Three servo motors drive a robot's wrist through gears in a greased iron case. I need the plate that closes the case and holds the motors.

Coordinates (y,z) are from the wheels' common axis. Motors sit at (-82.5,0), (49.5,66) and (49.5,-66). Each has a 130 square flange, a 110 pilot 6 high, a shaft seal and four M8 on a 145 circle at 45°, weighs 10 kg and reacts 29 N·m at peak. Their pinions are cut to suit your thickness, but the 82.5 centre distance must hold over a 40 K rise.

The case's rim spans y -160 to 125 and z ±136, with sloping corners on the -y side. It has M8 threads at (-148,±25), (-75,±93), (18,±124), (113,±95) and (113,0), a round 8 pin at (-45,-107) and a diamond pin with a 6 head at (-45,107). No grease may leak toward the motors. 150 a year.

Gear centres depend on this plate and the case growing together. An aluminium plate would outgrow the iron case by about 0.1 mm over the 214 mm between the pins in a 40 K rise. I use ductile iron too, sand-cast with the three motor openings already in it, then faced on both sides.

The openings are bored to 110 H7 and leave a 22 mm web between the two motors on the right. Some case screws lie under the motor flanges, so all nine heads are sunk 9 mm, with 11 mm of iron beneath them.

The plate is 20 thick. This lets the motors' M8 threads be 12.5 deep and still blind: the drill point stops 1.7 mm short of the grease side. Both faces get liquid gasket at assembly: one bead round the case's rim, inside its screws and pins but outside the motor openings, and one round each motor opening, inside the sunk heads, where the land narrows to 2.5 mm. The motors' own shaft seals do the rest. The pin holes, 8 and 6, are reamed straight through. The outline follows the case's rim.

The part in FreeCAD (millimetres):

```python
"""Motor plate. The motors' face lies at x = 195 and the case's at x = 215; y and z are the brief's."""

import math
import FreeCAD as App
import Part
from FreeCAD import Vector

STOCK = 3  # on cast faces that are machined
DRAFT = 1.5
LEAD_IN = 1
PITCH = 1.25  # M8
CLEARANCE = 9
COUNTERBORE = 15
AXIS = Vector(1, 0, 0)


def polar(radius, angle, at=(0, 0)):
    return (at[0] + radius * math.cos(math.radians(angle)), at[1] + radius * math.sin(math.radians(angle)))


def ring(radius, count, first=0, at=(0, 0)):
    return [polar(radius, first + 360 * k / count, at) for k in range(count)]


def point(s, spot):
    """s along x; spot holds y and z."""
    return Vector(s, spot[0], spot[1])


SMALL_MOTOR_PLATE = 12
SMALL_MOTOR_PILOT = 110
SMALL_MOTOR_CIRCLE = 72.5
GEAR_CASE = [(-130, -48, 30), (-5, -106, 30), (95, -106, 30), (95, 106, 30), (-5, 106, 30), (-130, 48, 30)]
MOTOR_PLATE = (195, 215)
WRIST_MOTORS = {"R": (-82.5, 0), "B": (49.5, 66), "T": (49.5, -66)}
BOLT_SIZE = 8
MOTOR_PLATE_BOLT_HEAD = 204
MOTOR_PLATE_BOLTS = [(y, way * z) for y, z in ((-148, 25), (-75, 93), (18, 124), (113, 95)) for way in (-1, 1)] + [(113, 0)]
DIAMOND_STEP = 2
DOWEL_D = 8
MOTOR_PLATE_DOWELS = [(-45, -107), (-45, 107)]  # the last is a stepped diamond pin
WRIST_MOTOR_BOLT_LENGTH = 22
WRIST_MOTOR_BOLTS = [spot for at in WRIST_MOTORS.values() for spot in ring(SMALL_MOTOR_CIRCLE, 4, 45, at)]


def belt(s, circles, inset=0.0):
    """An outline of tangents round equal circles (y, z, radius), counterclockwise."""
    following = circles[1:] + circles[:1]
    normals = [math.degrees(math.atan2(b[1] - a[1], b[0] - a[0])) - 90 for a, b in zip(circles, following)]
    edges = []
    for k, (y, z, radius) in enumerate(circles):
        r = radius - inset
        come, go = normals[k - 1], normals[k]
        sweep = (go - come) % 360
        arc = [point(s, polar(r, come + sweep * f, (y, z))) for f in (0, 0.5, 1)]
        edges.append(Part.Arc(*arc).toShape())
        edges.append(Part.LineSegment(arc[2], point(s, polar(r, go, following[k][:2]))).toShape())
    return Part.Wire(edges)


def cylinder(d, start, end, spot):
    return Part.makeCylinder(d / 2, end - start, point(start, spot), AXIS)


def seat(d, start, end, at):
    """An H7 bore with a lead-in at its mouth."""
    return [
        Part.makeCone(d / 2 + LEAD_IN, d / 2, LEAD_IN, point(start, at), AXIS),
        cylinder(d, start + LEAD_IN, end + 1, at),
    ]


def tap(size, start, end, spot):
    """A blind thread, its core drilled deeper than the thread."""
    core = size / 2 - PITCH / 2
    deep = end + 3 * PITCH
    return [
        cylinder(size, start - 1, end, spot),
        cylinder(2 * core, end, deep, spot),
        Part.makeCone(core, 0, 0.6 * core, point(deep, spot), AXIS),
    ]


back, front = MOTOR_PLATE

# The cast outline, with draft from the case's side, between the machined faces
slope = math.tan(math.radians(DRAFT))
plate = Part.makeLoft([
    belt(front, GEAR_CASE, STOCK * slope),
    belt(back, GEAR_CASE, (front + STOCK - back) * slope),
], True, True)

# Motor seats
plate = plate.cut([tool for at in WRIST_MOTORS.values() for tool in seat(SMALL_MOTOR_PILOT, back, front, at)])

# Cap screws to the case, with sunk heads
plate = plate.cut([cylinder(COUNTERBORE, back - 1, MOTOR_PLATE_BOLT_HEAD, spot) for spot in MOTOR_PLATE_BOLTS])
plate = plate.cut([cylinder(CLEARANCE, MOTOR_PLATE_BOLT_HEAD - 1, front + 1, spot) for spot in MOTOR_PLATE_BOLTS])

# Threads for the motors' screws
thread_end = back - SMALL_MOTOR_PLATE + WRIST_MOTOR_BOLT_LENGTH + 2 * PITCH
plate = plate.cut([tool for spot in WRIST_MOTOR_BOLTS for tool in tap(BOLT_SIZE, back, thread_end, spot)])

# Dowel holes
plate = plate.cut([
    cylinder(d, back - 1, front + 1, spot)
    for d, spot in zip((DOWEL_D, DOWEL_D - DIAMOND_STEP), MOTOR_PLATE_DOWELS)
])

result = plate.removeSplitter()
Part.show(result)
```
